A robot's tapered forearm cover is open down the front. Near its lower end a wrist mechanism turns ±80° behind the opening, where a child's finger could be caught. Close that stretch, but keep the mechanism in view.

Distances are below the elbow axis, radii from the forearm's centre line:
- the cover's inside radius is 29.7 mm at 230 and 28.2 mm at 268;
- the opening there is 23 mm wide, narrowing to 21 mm;
- a fixed bearing carrier ends at 229; in front it stands only 15 mm out, between two arms that reach the cover 33° to each side, and the cover is open above it too;
- the mechanism sweeps a radius of 25.8 mm from 231 down to 267, but its flat sides stand only 18 to 18.5 mm out;
- the outside of the cover must stay free of screws here.

Four a year, for indoor use.

Between the sweeping wrist and the cover there are only about 2.4 mm at the lower end, so the guard has to be thin, clear and curved like the cover. PET film of 0.8 mm does this. It is tough, cuts by laser and rolls warm to a cone. About 1.5 mm remains to the moving parts.

The pane runs from 230 to 268 mm, from just under the carrier to just past the mechanism. It spans 80° of the cone, which puts about 9 mm behind the cover on each side of the opening. That overlap is the glue face, so no screw shows or reaches inward. Its outside radius is 0.05 mm less than the cover's inside, which leaves room for a thin film of glue.

The pane shuts the opening only from the front. With the pane alone, a finger can slip down past the carrier and behind the pane's upper edge: the gap there is nearly 11 mm when a flat side of the wrist faces forward, and a turning corner narrows it to about 3 mm. So the carrier's designer is asked for a flat lid of the same 0.8 mm PET, glued under the carrier and its two front arms; the pane must not be used without it. The lid is 80° wide and runs from a radius of 14 mm, 1 mm clear of the carrier's bearing, out to 29.5 mm. It ends at 229.8, just above the pane and 1.2 mm clear of the mechanism. The lid is a piece of its own and is glued on before the cover is fitted: fixed to the pane, it would catch on the wrist as the cover slides up.

The cover's lower end is open as well, with up to 10.2 mm beside the wrist's flat sides, which a turning corner narrows to 2.4 mm. Neither pane nor lid guards that gap; it needs a guard of its own, and that takes two changes to other pieces:
- The wrist's designer is asked for a flat ring that turns with the wrist: 0.8 mm aluminium, 25.8 mm in radius, cut out to fit round the wrist's servo and glued under the ends of its side plates at 267. Being round, it keeps an even 2.4 mm to the cover and 1.5 mm to the pane.
- The cover's designer is asked to end the cover no lower than 268. Its lip runs on to 277 at the sides, and would still trap a fingertip below the ring.

Until both are made, the lower end can catch a finger. The model is of the pane alone.

The model, in build123d:

```python
"""Wrist pane. Clear; closes the shell's slot against fingers where the wrist turns behind it."""

from math import degrees
from build123d import *

PANE, PANE_T = (-268, -230, 80), 0.8  # from, to, sweep
SKIN, SEAM = 1.2, 0.4
FOREARM_CONE = (40.1, 0.04)


def cone_r(cone, z):
    return cone[0] + cone[1] * z


def cone_face(cone, z0, z1, start, sweep):
    line = Edge.make_line((cone_r(cone, z0), 0, z0), (cone_r(cone, z1), 0, z1))
    return Face.revolve(line.rotate(Axis.Z, start), sweep, Axis.Z)


def trimmed(surface, keep=(), away=()):
    for solid in keep:
        surface = max((surface & solid).faces(), key=lambda f: f.area)
    for solid in away:
        surface = max((surface - solid).faces(), key=lambda f: f.area)
    return surface


def sheet_behind(face, t, inside):
    """Sheet of thickness t on that side of a face where the point inside lies; its edges are square to the face."""
    p = face.position_at(0.5, 0.5)
    return Solid.thicken(face, t if face.normal_at(p).dot(Vector(inside) - p) > 0 else -t)


def rolled_shell(cone, z0, z1, start, sweep=None, keep=(), away=(), t=SKIN):
    """Sheet that is rolled to a cone or cylinder about z; without a sweep it closes on a seam at start."""
    gap = 0 if sweep else degrees(SEAM / cone[0])
    face = trimmed(cone_face(cone, z0, z1, start + gap / 2, sweep or 360 - gap), keep, away)
    return sheet_behind(face, t, (0, 0, (z0 + z1) / 2))


PANE_CONE = (FOREARM_CONE[0] - SKIN - 0.05, FOREARM_CONE[1])

start, end, sweep = PANE
with BuildPart() as pane:
    add(rolled_shell(PANE_CONE, start, end, -90 - sweep / 2, sweep, t=PANE_T))

result = pane.part
```
